Datum: the motor's axis, floor at z = 0, angles from the craft's outward diagonal; mm.
- Closes the underside of one motor on a 26.5 g toy quadcopter, keeps the motor from dropping out and is a landing foot at z = 0.
- Motor: 6.0 diameter, underside at z = 2. It makes about 0.6 W of heat in hover.
- Two 0.8 leads leave its underside toward 180° and climb side by side at radius 5.
- A frame socket surrounds the motor from z = 10.2 up. Its outside diameter is 7.4 there and 7.6 at z = 16.
- Three frame eyes at 0°, 120° and 240° are open from the socket out to radius 5.2, and 1.7 wide. Their top faces are at z = 16.
- Frame struts at ±60° start at z = 14.8.
- Falls from 1.5 m, with a 3 g load aboard: 0.43 J, perhaps on one foot.
- A firm pull by hand must free it for a motor change.
- 800,000 a year.

Three eyes and a hand-released joint suggest snap hooks, and hooks plus hard landings suggest polypropylene, injection moulded.

Each hook rises 4.6 mm from the rim to its barb and is 0.75 mm thick at the root. The barb overlaps the eye by 0.4 mm, so entry strains the hook by 3 x 0.75 x 0.4 / (2 x 4.6²) = 2.1%, easy for PP. The barb's holding face slopes by 25°, so a firm pull releases it. I estimate 7 to 12 N, to be tested.

On landing, a step at z = 10.2 meets the end of the socket and passes load to the frame. A ledge at z = 2 supports the motor. Three ribs on a 5.91 mm circle grip the can against buzzing.

A slot at 180°, 1.7 mm wide at the bottom, lets both leads out above a 0.8 mm sole. Two side windows cool the can. They run up inside the flared rim, so the mould opens without slides.

CAD program (CadQuery, mm):

```python
"""Motor cup."""

import math
import cadquery as cq

DRAFT = 1
LEAN = math.tan(math.radians(DRAFT))
WALL = 0.8                                   # of the frame and the cups
MOTOR_D = 6
MOTOR_Z = 2
RING_LOW = 16
STRUT_ANGLE = 60
SOCKET_R = 3.8
SOCKET_LOW = 10.2
CRUSH_D, CRUSH_R = MOTOR_D - 0.09, 0.3       # three straight ribs press on the 6 mm can of a 615 motor
LUG_Z = (14.8, RING_LOW)
LEAD_IN, SPOKE_START = 0.3, 2
CUP_TOP, CUP_R, CUP_SLEEVE = 11.5, 4.7, 3.92
CUP_BORE, CUP_WAIST, CUP_SOLE, CUP_FLARE = 3.05, 3.75, 2.3, 8.5
CUP_RIB_TOP = 7                              # three ribs grip the can, so that the cup doesn't buzz
CUP_LEDGE, CUP_SLOT, CUP_WINDOW, CUP_SILL = 2.4, 1.7, 2.4, 3.5
HOOK_W, HOOK_T, HOOK_OUT, HOOK_BARB, HOOK_HEAD = 1.35, 0.75, 5.15, 0.45, 1.4
HOOK_ANGLES, HOOK_Z = (0, 120, 240), LUG_Z[1] + 0.1
HOOK_SLOPE = 25                              # of the barbs' holding faces: a firm pull takes the cup off
HOOK_TIP_Z = HOOK_Z + HOOK_BARB * math.tan(math.radians(HOOK_SLOPE))
HOOK_BACK = SOCKET_R + 0.8                   # leaves a hook room to spring inward


def both_sides(half):
    """A half outline (x > 0) completed by its mirror image."""
    return [*half, *((-x, y) for x, y in reversed(half) if x)]


def turned(points, angle=360):
    """A solid of revolution about z through (radius, height) points."""
    return cq.Workplane("XZ").polyline(points).close().revolve(angle, (0, 0), (0, 1))


def about_z(part, angle):
    return part.rotate((0, 0, 0), (0, 0, 1), angle)


def crush_rib(tip, foot):
    """A straight round rib, pointed at the end where the can enters."""
    full = tip + math.copysign(2 * LEAD_IN, foot - tip)
    return turned([(0, tip), (CRUSH_R, full), (CRUSH_R, foot), (0, foot)])


def hook_section():
    head = HOOK_OUT + HOOK_BARB
    return [(CUP_R - HOOK_T, CUP_TOP), (CUP_R, CUP_TOP), (HOOK_OUT, HOOK_Z), (head, HOOK_TIP_Z), (head, HOOK_TIP_Z + 0.25),
            (HOOK_OUT - 0.1, HOOK_Z + HOOK_HEAD), (HOOK_BACK, HOOK_Z + HOOK_HEAD)]


def cup_slot():
    """The way out for the motor's leads, toward 180°."""
    section = both_sides([(CUP_SLOT / 2, WALL), (CUP_SLOT / 2 + CUP_TOP * LEAN, CUP_TOP)])
    return cq.Workplane("YZ").polyline(section).close().extrude(-(CUP_R + 1))


def cup_windows():
    """Two windows that show and cool the can; they run up inside the sleeve, so that the mould needs no slide."""
    section = both_sides([(CUP_WINDOW / 2, CUP_SILL), (CUP_WINDOW / 2 + (SOCKET_LOW - CUP_SILL) * 2 * LEAN, SOCKET_LOW)])
    shut_off = turned([(0, CUP_SILL), (CUP_WAIST + 0.06, CUP_SILL), (CUP_SLEEVE - 0.05, SOCKET_LOW), (0, SOCKET_LOW)])
    window = cq.Workplane("YZ").workplane(offset=SPOKE_START).polyline(section).close().extrude(CUP_R - SPOKE_START)
    return about_z(window, STRUT_ANGLE).union(about_z(window, -STRUT_ANGLE)).intersect(shut_off)


def cup_room():
    bore_top = CUP_BORE + (SOCKET_LOW - MOTOR_Z) * LEAN * 0.8
    return turned([(0, WALL), (CUP_LEDGE - 0.4, WALL), (CUP_LEDGE, MOTOR_Z), (CUP_BORE, MOTOR_Z), (bore_top, SOCKET_LOW - LEAD_IN), (bore_top + LEAD_IN / 2, SOCKET_LOW),
                   (CUP_SLEEVE - 0.05, SOCKET_LOW), (CUP_SLEEVE, CUP_TOP - LEAD_IN), (CUP_R - HOOK_T, CUP_TOP), (0, CUP_TOP)])


cup = (
    cq.Workplane("XZ")
    .lineTo(CUP_SOLE - 0.6, 0)
    .radiusArc((CUP_WAIST, MOTOR_Z + 0.2), -CUP_SOLE)
    .lineTo(CUP_WAIST + 0.1, CUP_FLARE)
    .lineTo(CUP_R - 0.04, SOCKET_LOW - 0.3)
    .lineTo(CUP_R, CUP_TOP)
    .lineTo(0, CUP_TOP)
    .close()
    .revolve(360, (0, 0), (0, 1))
    .cut(cup_room())
    .cut(cup_slot())
    .cut(cup_windows())
)

span = math.degrees(HOOK_W / HOOK_OUT)
hook = turned(hook_section(), span)
rib = crush_rib(CUP_RIB_TOP, MOTOR_Z).translate((CRUSH_D / 2 + CRUSH_R, 0, 0))
for angle in HOOK_ANGLES:
    cup = cup.union(about_z(hook, angle - span / 2)).union(about_z(rib, angle))

result = cup
```
